A drone's atomizer flings pesticide off discs spun by a small motor. This part carries the motor and leads the liquid from a valve to the discs.

Heights are from the motor's mounting face. The motor, 30 mm across with a 9.8 by 2 mm pilot, sits on top with M3 screws 10 mm either side of the axis. Round it stands a 38 mm housing, which fixes this part at 24 mm either side. At right angles to those screws, 27 mm out, an M8 valve with 8 mm of thread and an 8 by 1.5 mm O-ring comes from above. Below spins a disc with an 11 mm hub from -5 mm down. A ring-shaped weir on it, 28 mm inside, has its top at -12.5 mm and its floor at -15.5 mm. Teeth on an outer disc, from 34.5 mm radius outward, reach up to -10.5 mm. Liquid must land inside the weir, 5 litres a minute at 1 bar. 20,000 a year.

Acetal resists the liquid, takes a clean thread and moulds accurately, so body and duct can be one piece. The body is a 70 mm disc, 3 mm thick, with a skirt down to -9.5 mm, which stays 1 mm above the spinning teeth.

The valve screws into a 9 mm high boss with a rebate for its O-ring. From there the liquid must cross inward under the motor. A side core forms that passage, tapering from 4.4 to 3.8 mm so that it pulls out. A pressed 4.5 mm steel ball shuts the outer end. At the narrowest point 5 litres a minute runs at 7.3 m/s, a velocity head of 0.26 bar. The two square turns take about 0.2 and 0.3 bar and the jet leaves with another 0.2, so the duct needs about 0.7 of the 1 bar, and the valve may take no more than the other 0.3.

The passage ends in a spout 9.7 mm from the axis. It passes the hub with about 0.8 mm to spare and ends at -13 mm, just below the weir's top, so the liquid can't jump over it. The valve thread is tapped after moulding, which saves an unscrewing core.

CAD program (FreeCAD, mm):

```python
"""Feed head. From the valve a passage leads inward to a spout beside the disc's hub; a ball shuts its outer end."""

import FreeCAD as App
import Part
from FreeCAD import Vector
from math import radians, tan

DRAFT = 1  # degrees, on castings and mouldings
PITCH = {3: 0.5, 4: 0.7, 5: 0.8, 6: 1, 8: 1.25}  # ISO 261 coarse
CLEAR = {3: 3.4, 4: 4.5, 5: 5.5}  # ISO 273 medium
SIDES = (1, -1)
HEAD_D, HEAD_THICK, HEAD_SKIRT, HEAD_SCREW_Y, SPINNER_SCREW_Y = 70, 3, 9.5, 24, 10
VALVE_X = 27
VALVE_SEAT = 9
VALVE_THREAD = 8
VALVE_REBATE_D, VALVE_REBATE = 11.7, 1.2  # for the O-ring under the valve's shoulder
FEED_D = 4.42
FEED_Z = -5.2
SPOUT_X = 9.7
SPOUT_END = -13

HEAD_SPOTS, SPINNER_SPOTS = ([(0, side * y) for side in SIDES] for y in (HEAD_SCREW_Y, SPINNER_SCREW_Y))


def oblong(x0, x1, y0, y1, z):
    corners = [(x0, y0), (x1, y0), (x1, y1), (x0, y1), (x0, y0)]
    return Part.makePolygon([Vector(x, y, z) for x, y in corners])


def pad(x0, x1, y0, y1, z0, z1, draft=DRAFT):
    """The oblong at z0, narrowing by its draft to z1."""
    inset = abs(z1 - z0) * tan(radians(draft))
    base = oblong(x0, x1, y0, y1, z0)
    end = oblong(x0 + inset, x1 - inset, y0 + inset, y1 - inset, z1)
    return Part.makeLoft([base, end], True, True)


def cones(spots, d, z0, z1, draft=DRAFT):
    """Round pins, d across at z0 and narrowing to z1; a negative draft widens them."""
    height = abs(z1 - z0)
    end_radius = d / 2 - height * tan(radians(draft))
    return [Part.makeCone(d / 2, end_radius, height, Vector(x, y, z0), Vector(0, 0, z1 - z0)) for x, y in spots]


def tapped(x, y, z, size, depth):
    """A tapped hole down from z, with its tapping drill's point."""
    pitch = PITCH[size]
    d, drill_depth = round(size - pitch, 1), depth + 2 * pitch
    down = Vector(0, 0, -1)
    return [
        Part.makeCylinder(size / 2, depth, Vector(x, y, z), down),
        Part.makeCylinder(d / 2, drill_depth, Vector(x, y, z), down),
        Part.makeCone(d / 2, 0, 0.3 * d, Vector(x, y, z - drill_depth), down),
    ]


def feed_passage():
    start, seat, end = SPOUT_X, VALVE_X + 2, HEAD_D / 2 + 1
    along = Vector(1, 0, 0)
    return [
        Part.makeCone((FEED_D - 0.6) / 2, FEED_D / 2, seat - start, Vector(start, 0, FEED_Z), along),
        Part.makeCylinder(FEED_D / 2, end - seat, Vector(seat, 0, FEED_Z), along),
    ]


AXIS = [(0, 0)]
VALVE = [(VALVE_X, 0)]
SPOUT = [(SPOUT_X, 0)]

head = cones(AXIS, HEAD_D, 0, -HEAD_SKIRT, 2)[0]
head = head.cut(cones(AXIS, HEAD_D - 5, -HEAD_SKIRT, -HEAD_THICK, 2)[0])

for body in (
    cones(VALVE, 13, -HEAD_THICK, -HEAD_SKIRT, 2)[0],
    cones(VALVE, 14, 0, VALVE_SEAT)[0],
    pad(SPOUT_X, HEAD_D / 2 - 1.5, -3.9, 3.9, -HEAD_THICK, -HEAD_SKIRT),
    cones(SPOUT, 7.2, -HEAD_THICK, SPOUT_END, 0.6)[0],
):
    head = head.fuse(body).removeSplitter()

for tool in (
    cones(VALVE, 6.6, VALVE_SEAT, FEED_Z - 2.4, 0.6)
    + cones(VALVE, VALVE_REBATE_D, VALVE_SEAT, VALVE_SEAT - VALVE_REBATE)
    + cones(SPOUT, 4.2, SPOUT_END, FEED_Z + 2.2, 0.6)
    + feed_passage()
    + cones(AXIS, 10, 0, -HEAD_THICK)
    + cones(HEAD_SPOTS + SPINNER_SPOTS, CLEAR[3], 0, -HEAD_THICK)
    + tapped(VALVE_X, 0, VALVE_SEAT, 8, VALVE_THREAD + 2)
):
    head = head.cut(tool)

result = head.removeSplitter()
Part.show(result)
```
